An engineer designing this needs to know:
- It holds one transport roller under a transformer's skid, set to roll lengthwise or crosswise.
- Datum: the underside of the skid's web, at the axis of an M12 bolt that passes through it.
- The skid is a channel, open downward, 112 wide inside; its legs reach 46 below the datum.
- Roller: 130 in diameter, 40 wide, hub 56 long. It must clear the skid's legs in both directions.
- Axle: 16 in diameter, kept by split pins whose inner sides stand 66 apart.
- A 6 mm grooved peg, 32 from the bolt, enters the skid and fixes the direction.
- Load 2.6 kN, straight up through the axle.
- Outdoors; 4,000 a year.

I bend 80 x 4 flat bar of S235 to a U. It is 66 wide outside, to fill the space between the pins, and 58 inside, which leaves the hub 1 mm a side.

The axle sits 92 below the skid's web. At the ends of the skid's legs the roller is then 2√(65² - 46²) = 92 wide, so it turns freely in the 112 channel when it rolls across the skid. The bolt head also clears the tread.

The back lies flat on the web. Each leg carries 1.3 kN only about 6 mm outside that flat, so bending in the back is 7.8 N·m/213 mm³ = 37 MPa. In the 16.2 axle holes the bearing pressure is 1,300/(16 x 4) = 20 MPa.

Both axle holes are drilled in line after bending, so the axle runs true. The back has a 13 hole for the bolt and a 6 hole that grips the peg. The bolt's head is welded to the back before plating, because no spanner reaches it when the roller is set crosswise. Zinc plating keeps off rust.

The part in OpenSCAD (millimetres):

```openscad
// Fork, drawn upside down: its back's outer face, which lies on the skid's web, is z = 0,
// and z points down from there in use. The bolt's axis is the z axis.

$fn = 96;

CLEAR_12 = 13;
PLATE_T = 4;
AXLE_HOLE = 16.2;
FORK_W = 66;
FORK_H = 80;
FORK_L = 122;
FORK_AXLE = 92;
PEG_D = 6;
PEG_R = 32;
eps = 0.1;

// A rectangle that stands on y = 0, with its two lower corners rounded.
module round_bottom(width, depth, radius) {
    hull() {
        for (side = [-1, 1])
            translate([side * (width / 2 - radius), radius])
                circle(r = radius);
        translate([-width / 2, radius])
            square([width, depth - radius]);
    }
}

// A bent channel's section: its back lies on y = 0, and its legs point to +y.
// The inside radii are one thickness.
module channel(width, depth) {
    difference() {
        round_bottom(width, depth, 2 * PLATE_T);
        translate([0, PLATE_T])
            round_bottom(width - 2 * PLATE_T, depth - PLATE_T + eps, PLATE_T);
    }
}

module fork() {
    difference() {
        rotate([90, 0, 0])
            linear_extrude(height = FORK_H, center = true)
                channel(FORK_W, FORK_L);

        translate([0, 0, -eps])
            cylinder(d = CLEAR_12, h = PLATE_T + 2 * eps);
        translate([0, -PEG_R, -eps])
            cylinder(d = PEG_D, h = PLATE_T + 2 * eps);
        translate([0, 0, FORK_AXLE])
            rotate([0, 90, 0])
                cylinder(d = AXLE_HOLE, h = FORK_W + 2 * eps, center = true);
    }
}

fork();
```
